A drone shows its heading at dusk by light from its arms. This part closes the opening over one front lamp and spreads the light of separate blue LEDs into one patch.
- The opening is in a flat ABS wall 1.2 mm thick. Measured from its wide end, it is 58.5 mm long and tapers evenly from 10.8 to 6.3 mm, with corners of 2.55 mm radius.
- The LED board, 38 x 7 mm, lies centrally 8 to 11 mm below the wall's outer face.
- The part is fitted from inside, before the housing is closed, and must not come out outward.
- It may stand at most 0.5 mm proud outside, and reach 3 mm below the outer face.
- It carries no structural load, but meets knocks and sunlight.
- 60,000 are needed a year.

Milky polycarbonate scatters the LEDs' light and takes knocks, and injection moulding gives the tapered outline in one shot. The grade must be UV-stabilised, because plain polycarbonate yellows and turns brittle in sunlight. The window follows the opening with 0.15 mm of play all round and stands 0.2 mm proud, so a small step in height does not leave a dirt-catching hollow.

Inside, a flange reaches 1.1 mm beyond the outline. It overlaps the wall by about 0.95 mm, which stops the window from passing outward and gives the adhesive its land. The back is hollowed to leave a face 1.2 mm thick, with a rim round it that is 2.3 mm wide at the flange. That keeps the light path even and avoids a thick block that would sink. The whole part ends 2.4 mm below the outer face, well clear of the LEDs.

The model, in CadQuery:

```python
"""Front arm window."""

import math
import cadquery as cq

WALL = 1.2
WINDOWS = {"front": ((-115, 7.8), (-57, 3), 10.5, 6), "rear": ((-91, 7.5), (-48, 1.2), 8.5, 6)}  # inner end, outer end, their widths


def window_length(which):
    return math.dist(*WINDOWS[which][:2])


def window_plate(which, grow, z0, z1):
    """A window's outline, grown all round."""
    wide, narrow = (w / 2 + grow for w in WINDOWS[which][2:])
    x0, x1 = -grow, window_length(which) + grow
    return (
        cq.Workplane("XY")
        .workplane(offset=z0)
        .polyline([(x0, -wide), (x1, -narrow), (x1, narrow), (x0, wide)])
        .close()
        .extrude(z1 - z0)
        .edges("|Z")
        .fillet(2.4 + grow)
    )


which = "front"

result = (
    window_plate(which, 0, -WALL - 0.1, 0.2)
    .union(window_plate(which, 1.1, -WALL - 1.2, -WALL - 0.05))  # flange, bonded under the arm's top
    .cut(window_plate(which, -WALL, -WALL - 2, -1))
)
```
